Please carry the devices in the control cabinet; no screw may pierce its outer wall. The steel back wall is 629 mm wide and 545 mm high inside.

Positions are from the wall's middle line (right is plus) and up from the cabinet's floor:

- **Device rail**, 480 mm long: M5 screws at ±228, height 150.
- **Battery charger:** four M5 screws at 200 × 100 mm, about -135, height 380.
- **Controller board:** four M4 spacers at 188 × 138 mm, about +125, height 380.
- **Wiring:** a level bundle at height 250, between -95 and +25, and a rising one at +222, from 95 to 250. Both must be tied down.
- **Earth:** one M5 screw near the charger for the site's supply, one low on the right for the alternator.

Screws reach up to 8 mm behind their sheet. The load is about 4 kg. 100 a year.

Devices need threads, and threads need room behind them, so the plate is a shallow hat. It is laser cut and folded from 2.28 mm S235, and its two 30 mm brims are welded to the back wall. It is coated with the cabinet. Paint would clog the threads and insulate the earth lugs, so before coating all twelve threads must be plugged and a 15 mm circle masked on the face round each earth screw.

The face stands 15.4 mm off the wall. Screw tips reach 8 mm behind it at most, so the outer wall stays whole. The same gap lets a cable tie pass behind the face.

The plate is 420 mm high and its crown about 535 mm wide, room for rail, charger and controller.

Eight M5 and four M4 threads are tapped straight into the sheet. They get about three turns, enough for 4 kg of devices, with no loose nuts behind the plate.

Five pairs of 20 × 6 mm slots hold the wiring: three for the level bundle, two turned for the rising one. The earth screws are at -235, height 270, and at +246, height 84.

The part in build123d (millimetres):

```python
"""Mounting plate.

x runs right from the wall's middle line, y from the cabinet's open front toward the back wall.
z is 1200 at the underside of the cabinet's floor, so heights here are the brief's plus 1200.
"""

from build123d import *

SKIN = 2.28  # aluminium panels, steel guards and cabinets
SHEET = 3.04
STRAP = 4.76
PLATE = 6.35
CLEAT = 7.94  # holds one diameter of an M8 thread
PAD = 12.7
BEND_RADIUS = {SKIN: 3.2, SHEET: 3.2, STRAP: 5, PLATE: 8, CLEAT: 12, PAD: 22}  # inside, as air bending leaves it
NEAR, FAR = SIDES = (-1, 1)
X, Y, Z = Vector(1, 0, 0), Vector(0, 1, 0), Vector(0, 0, 1)
WAY = {"X": X, "Y": Y, "Z": Z}
CUT = Mode.SUBTRACT
SLOT, SLOT_PITCH = (98, 14), (111, 25.4)
TIE_SLOT = (20, 6)
TIE_SPAN = 22
CABINET_D = 260
PANEL_Y = 240
DIN_Z = 1350
DIN_SCREWS = [(s * 228, PANEL_Y - 1, DIN_Z) for s in SIDES]
BATTERY_CHARGER = Pos(-135, PANEL_Y, 1580)
BATTERY_CHARGER_SCREWS = [(a * 100, -3, b * 50) for a in SIDES for b in SIDES]
CONTROLLER, CONTROLLER_BOARD = Pos(125, PANEL_Y, 1580) * Rot(90, 0, 0), (200, 150)
PLATE_EARTH = (-235, PANEL_Y, 1470)
TRUNK_Z = 1450
TRUNK_TIES = (-95, -25, 25)
RISER_TIES = [(222, z) for z in (1295, 1450)]
PLATE_BOND = (246, PANEL_Y, 1284)


def outline(corners):
    """A sketch through corners (u, v), or (u, v, radius) where rounded."""
    with BuildSketch() as shape:
        Polygon(*[c[:2] for c in corners], align=None)
        for u, v, *radius in corners:
            if radius:
                fillet(shape.vertices().sort_by_distance((u, v, 0))[0], radius[0])
    return shape.sketch


def folded(path, t, radius=None):
    """The section of bent sheet. The path runs along one face, with the metal on its left."""
    points = [Vector(*p) for p in path]
    runs = [(b - a).normalized() for a, b in zip(points, points[1:])]
    face, back = [], []
    for p, before, after in zip(points, [runs[0], *runs], [*runs, runs[-1]]):
        q = p + Z.cross(before + after) * (t / (1 + before.dot(after)))
        turn, r = before.cross(after).Z, radius or BEND_RADIUS[t]
        radii = ((), ()) if abs(turn) < 1e-6 else ((r + t,), (r,)) if turn > 0 else ((r,), (r + t,))
        face.append((p.X, p.Y, *radii[0]))
        back.append((q.X, q.Y, *radii[1]))
    return outline(face + back[::-1])


def slot_field(centres, columns, rows, size=SLOT, pitch=SLOT_PITCH):
    with BuildSketch() as slot:
        SlotOverall(*size)
    return Sketch([Pos(centre) * place * slot.face() for centre in centres for place in GridLocations(*pitch, columns, rows).local_locations])


def prism(sketch, axis, start, end, mode=Mode.ADD, at=Location()):
    """A sketch extruded along an axis, from start to end."""
    plane = {"X": Plane.YZ.offset(start), "Y": Plane.XZ.offset(-start), "Z": Plane.XY.offset(start)}[axis]
    add([at * Solid.extrude(plane * face, WAY[axis] * (end - start)) for face in sketch.faces()], mode=mode)


def bosses(points, way, diameter, length, mode=Mode.ADD):
    add([Solid.make_cylinder(diameter / 2, length, Plane(origin=Vector(p), z_dir=way)) for p in points], mode=mode)


def drill(points, way, diameter, reach=10):
    """Holes through all that lies within reach of each point."""
    bosses([Vector(p) - way * reach for p in points], way, diameter, 2 * reach, CUT)


def tie_slots(centres, turn=90):
    """A pair of slots astride each centre, for a bundle that runs along v, or unturned along u."""
    return Sketch([Pos(centre) * Rot(0, 0, turn) * face for centre in centres for face in slot_field([(0, 0)], 1, 2, TIE_SLOT, (0, TIE_SPAN)).faces()])


def back_plate(brim, crown, face, zs, t):
    """A hat section on the back wall of a cabinet."""
    prism(hat_section(brim, crown, SKIN, CABINET_D - face, t), "Z", *zs, at=Pos(0, CABINET_D, 0) * Rot(0, 0, 180))


def board_holes(size):
    return [(a * (size[0] / 2 - 6), b * (size[1] / 2 - 6), 0) for a in SIDES for b in SIDES]


def hat_section(brim, crown, base, top, t=SKIN):
    return folded([(-brim / 2, base), (-crown / 2, base), (-crown / 2, top - t), (crown / 2, top - t), (crown / 2, base), (brim / 2, base)], t)


with BuildPart() as plate:
    back_plate(590, 530, PANEL_Y, (1270, 1690), SKIN)
    drill([*DIN_SCREWS, PLATE_EARTH, PLATE_BOND] + [(BATTERY_CHARGER * Pos(p)).position for p in BATTERY_CHARGER_SCREWS], Y, 5)
    drill([(CONTROLLER * Pos(p)).position for p in board_holes(CONTROLLER_BOARD)], Y, 4)
    for slots in (tie_slots([(x, TRUNK_Z) for x in TRUNK_TIES], 0), tie_slots(RISER_TIES)):
        prism(slots, "Y", PANEL_Y, PANEL_Y + SKIN, CUT)

result = plate.part
```
